Behind this panel are a mobile robot's electrics and air units. A mechanic takes it off with a hex key, so it should be light enough for one hand.

Datum: the front post's centreline, at the lower edge of the cart's body. The posts are 50 mm square, at x = 0 and 360, with outer faces flush. Each has M5 threads 12.5 mm inward of its centreline, at heights 75, 280, 405 and 655 mm. The screws have 9.5 mm button heads.

The neighbouring panels end at x = −0.5 and 360.5, a door in the lower half at x = −1.5, and the lid's edge is at 685 mm. All of them are 1.5 mm thick, and the surfaces should line up.

A knee may push the middle with 100 N. Overspray gets wiped off with solvent. An earth stud will be welded to the inside. 150 a year.

A flat sheet is enough, because the posts back it on both long sides. Steel DC01 takes the welded earth stud and powder coat. At 1.5 mm it lines up with its neighbours and weighs 2.9 kg.

The free span between the posts is 310 mm. If only a 300 mm high strip carries the knee, and its ends turn freely, the stress is 100 × 310 / 4 / 112.5 = 69 MPa, so the sheet springs back.

The outline is 359 × 684.5 mm, which leaves a 1 mm seam at each side, 2 mm beside the door and 0.5 mm under the lid. The corners have 1.5 mm radii. The eight holes are 6 mm: 1 mm of play for a welded frame, still well covered by the heads.

At 150 a year the laser needs no tool. The cut edges are broken 0.3 mm by brushing in the flat, for the mechanic's hands and for the coating.

The model, in build123d:

```python
"""Service panel. x runs from the cart's middle and y from the floor, so the brief's datum lies at x = 40, y = 190; the outside is z = 0."""

from build123d import *

CART_L, CORNER, SKIN = 900, 25, 1.5
EDGE_BREAK = 0.3  # sheet that is too large to tumble is deburred in the flat, on a brushing machine that breaks its cut edges so far
BODY_Z = 190
TOP_Z = 900
STEP_X = -10
SEAM = 1
LID_EDGE = CORNER
TUBE = 50
END_X = CART_L / 2 - CORNER - TUBE / 2
MID_X = STEP_X + CORNER + TUBE / 2
ROW = TUBE / 4  # panel screws lie this far from a post's middle
LOW_ROWS = (265, 470)
HIGH_ROWS = (595, 845)


def half_section(*corners):
    """Half the section of a round piece from (diameter, z, edge): an edge over 0 is a chamfer, under 0 a radius."""
    with BuildSketch(Plane.XZ) as section:
        with BuildLine():
            Polyline(*[(c[0] / 2, c[1]) for c in corners], close=True)
        make_face()
        for d, z, edge in (c for c in corners if len(c) == 3):
            corner = section.vertices().sort_by_distance((d / 2, z, 0))[0]
            chamfer(corner, edge) if edge > 0 else fillet(corner, -edge)
    return section.sketch


def cut_edges(sheet, t):
    """Where a sheet's two faces meet its cut sides; round holes, which screws and fittings cover, are left out."""
    sides = [f for f in sheet.faces() if 2 * f.area < t * sum(e.length for e in f.edges())]
    rims = {e for f in sides for e in f.edges() if not e.is_closed}
    return [e for f in sheet.faces() if f not in sides for e in f.edges() if e in rims]


def cutter(*steps):
    """The room of a hole below z = 0, from (diameter, depth) down its wall."""
    with BuildPart() as room:
        revolve(half_section((0, 1), (steps[0][0], 1), *[(d, -z) for d, z in steps[1:]]), Axis.Z)
    return room.part


def plain(d, depth):
    return cutter((d, 0), (d, depth), (0, depth))


def holes(room, places):
    """Sinks that hole at each place; a place's +z points out of the metal."""
    with Locations(*places):
        add(room, mode=Mode.SUBTRACT)


def make_flat_panel(corners, *patterns, brushed):
    """Drawn in the cart's length and height; each pattern is a diameter and its places."""
    with BuildPart() as panel:
        with BuildSketch() as outline:
            Polygon(*corners, align=None)
            fillet(outline.vertices(), 1.5)
        extrude(amount=SKIN)
        for d, places in patterns:
            holes(plain(d, SKIN), [Pos(*p, SKIN) for p in places])
        if brushed:
            chamfer(cut_edges(panel, SKIN), EDGE_BREAK)
    return panel.part


def box_outline(z0):
    x0, x1, z1 = MID_X + SEAM / 2, END_X - SEAM / 2, TOP_Z - LID_EDGE - SEAM / 2
    return (x0, z0), (x1, z0), (x1, z1), (x0, z1)


SIDE_SCREWS = [(x, z) for x in (ROW - END_X, MID_X + ROW, END_X - ROW) for z in LOW_ROWS]
UPPER_SCREWS = [(x, z) for x in (MID_X + ROW, END_X - ROW) for z in HIGH_ROWS]
SERVICE_SCREWS = [p for p in SIDE_SCREWS if p[0] > MID_X] + UPPER_SCREWS
brushed = True

result = make_flat_panel(box_outline(BODY_Z), (6, SERVICE_SCREWS), brushed=brushed)
```
